In our robot's shoulder and hip drums, two preloaded bearings sit on a steel shaft, and something has to clamp them there. We need 4 a year.

The bearings' inner rings have a 40 bore and a shoulder out to about 43.8; the outer ring begins just beyond that. The shaft's journal ends 0.02 mm short of the ring's face. From the journal's end rises a 16 mm pilot, which centres the gear's cup. The cup's boss is 32 across and is held by eight M5 screws of class 12.9 on a 24 circle, which pass through this part into the shaft. The cup drives the shaft with up to 70 N m, through the same joint. Anything that tilts the cup spoils the gear's mesh.

The part is a flat disc between the cup's boss and the shaft, 43 across and 2 thick. It covers 1.5 mm of the inner ring all round and stays clear of the outer one. As the screws close the 0.02 gap, the disc presses the rings against the shaft's shoulder before it seats on the journal.

The torque passes through it by friction. 70 N m at 12 mm radius is 5.8 kN, or 0.73 kN a screw. With a friction of 0.15 that needs 4.9 kN of preload, which an M5 of class 12.9 can give.

Mild steel sheet is laser-cut and then tumbled, because a burr on either face would tilt the cup. The centre hole is 16.2, and the eight screw holes are 5.5.

The model, in OpenSCAD:

```openscad
// Retainer 20.

$fn = 96;
eps = 0.01;

bearing = [40, 52, 7];  // 6808: bore, outside, width
boss_bore = 16;
boss_pcd = 24;
boss_screws = 8;
screw_clear = 5.5;  // M5
retainer_t = 2;

race_d = bearing[0] + min(0.32 * (bearing[1] - bearing[0]), 3.8);

module hole(d) {
    translate([0, 0, -eps])
        cylinder(d = d, h = retainer_t + 2 * eps);
}

// clamps both inner rings and their spacer against the shaft's shoulder
module disc() {
    difference() {
        cylinder(d = round(race_d - 0.6), h = retainer_t);
        hole(boss_bore + 0.2);
        for (k = [0 : boss_screws - 1])
            rotate([0, 0, 360 * k / boss_screws])
                translate([boss_pcd / 2, 0, 0])
                    hole(screw_clear);
    }
}

disc();
```
